Job: pass the drive for a robot's tool flange from a long thin shaft to a side shaft in the wrist. The shaft's end is 10 mm thick (m5) for 35.5 mm beyond a shoulder, with a 3 × 3 × 16 key sunk 1.8 mm, and an M5 screw with a 15 mm washer in its end. The mating gear has 27 teeth of module 1.5, 10 mm wide, starting 4.7 mm from the shoulder, 40.5 mm away on a parallel axis. From 20 mm beyond the shoulder onward, shaft and gear run inside a 20 mm hole. Torque reverses and reaches 8.4 N·m when the motor's brake grabs. No play is allowed on the shaft. Speed is up to 900 rpm, in gear oil. One per robot, 1,500 a year.

The 40.5 mm centre distance at module 1.5 calls for 54 teeth in all, so this gear has 27 like its mate. They stand from 5 to 15 mm, in line with the mating teeth, and measure 43.5 mm over the tips.

The hub is 36 mm long, half a millimetre more than the shaft's seat, so the end screw clamps the gear and not the shaft. At 17 mm across it turns freely in the 20 mm hole. Over the keyway 2 mm of metal is left.

A key alone would rattle when the torque reverses. The bore is ground and the hub shrunk on as well, so the key is a safeguard: at 8.4 N·m it would see about 110 MPa by itself. The gear is turned, broached and hobbed in 16MnCr5, then case-hardened for the flanks.

The part in build123d (millimetres):

```python
"""Inner gear."""

import math
from typing import NamedTuple
from build123d import *

class Gear(NamedTuple):
    """Spur teeth from z = start to end."""
    module: float
    teeth: int
    start: float
    end: float
    shift: float = 0

    @property
    def pitch(self):
        return self.module * self.teeth / 2

    @property
    def tip(self):
        return self.pitch + self.module * (1 + self.shift)


def polar(radius, angle, about=(0, 0)):
    return about[0] + radius * math.cos(math.radians(angle)), about[1] + radius * math.sin(math.radians(angle))


KEY_3 = (3, 3, 16, 1.8)
KEY_ROOM = 0.3
BACKLASH = {1: 0.05, 1.25: 0.06, 1.5: 0.05, 2: 0.1}
SIDE_TEETH = Gear(1.5, 27, 5, 15)
SIDE_GEAR_LENGTH = 36


def side_gear_profile(bore_d, hub):
    return [(bore_d / 2, 0, -0.3), (hub / 2, 0, -0.4), (hub / 2, SIDE_TEETH.start, 1), (SIDE_TEETH.tip, SIDE_TEETH.start, -0.4), (SIDE_TEETH.tip, SIDE_TEETH.end, -0.4), (hub / 2, SIDE_TEETH.end, 1),
            (hub / 2, SIDE_GEAR_LENGTH, -0.4), (bore_d / 2, SIDE_GEAR_LENGTH, -0.3)]


INNER_GEAR = side_gear_profile(10, 17)


def corner_runs(points):
    """Each corner of a closed outline as one point, two for a chamfer or three for a radius."""
    runs = []
    for before, here, after in zip([points[-1], *points[:-1]], points, [*points[1:], points[0]]):
        corner, size = Vector(*here[:2]), here[2] if len(here) > 2 else 0
        back, on = (Vector(*before[:2]) - corner).normalized(), (Vector(*after[:2]) - corner).normalized()
        if size > 0:
            half = math.radians(back.get_angle(on)) / 2
            leg = size / math.tan(half)
            runs.append([corner + back * leg, corner + (back + on).normalized() * (size / math.sin(half) - size), corner + on * leg])
        else:
            runs.append([corner - back * size, corner - on * size] if size else [corner])
    return runs


def outline(points):
    runs, edges = corner_runs(points), []
    for run, following in zip(runs, [*runs[1:], runs[0]]):
        if len(run) > 1:
            edges.append(Edge.make_three_point_arc(*run) if len(run) == 3 else Edge.make_line(*run))
        if (following[0] - run[-1]).length > 1e-6:
            edges.append(Edge.make_line(run[-1], following[0]))
    face = Face(Wire(edges))
    return face if face.normal_at().Z > 0 else -face


def turned(profile, plane=Plane.XY):
    return plane * Solid.revolve(Plane.XZ * outline(profile), 360, Axis.Z)


def keyway_reach(shaft_d, key):
    return shaft_d / 2 + key[1] - key[3] + KEY_ROOM


def keyway(shaft_d, key):
    Box(keyway_reach(shaft_d, key), key[0], 200, align=(Align.MIN, Align.CENTER, Align.CENTER), mode=Mode.SUBTRACT)


def gap_angle(radius, module, teeth, shift, backlash):
    """Half the angle between two 20 degree involute teeth at that radius."""
    pitch, pressure = module * teeth / 2, math.radians(20)
    here = math.acos(min(pitch * math.cos(pressure) / radius, 1))
    return (math.pi * module / 2 - 2 * shift * module * math.tan(pressure) + backlash) / (2 * pitch) + math.tan(here) - here - math.tan(pressure) + pressure


def spur_teeth(gear):
    root, past = gear.tip - 2.25 * gear.module, gear.tip + 0.35 * gear.module
    foot = max(root, gear.pitch * math.cos(math.radians(20)))
    flank = lambda r, side: Vector(*polar(r, side * math.degrees(gap_angle(r, gear.module, gear.teeth, gear.shift, BACKLASH[gear.module]))))
    edges = [Edge.make_three_point_arc(flank(foot, s), flank((foot + past) / 2, s), flank(past, s)) for s in (1, -1)]
    edges += [Edge.make_line(flank(r, 1), flank(r, -1)) for r in (root, past)] + [Edge.make_line(flank(root, s), flank(foot, s)) for s in (1, -1) if foot > root]
    gap = Solid.extrude(Pos(0, 0, gear.start - 1) * Face(Wire(edges)), (0, 0, gear.end - gear.start + 2))
    with PolarLocations(0, gear.teeth, 180 / gear.teeth):
        add(gap, mode=Mode.SUBTRACT)


profile = INNER_GEAR
teeth = SIDE_TEETH
key = KEY_3

with BuildPart() as gear:
    add(turned(profile))
    if key:
        keyway(2 * profile[0][0], key)
    spur_teeth(teeth)

result = gear.part
```
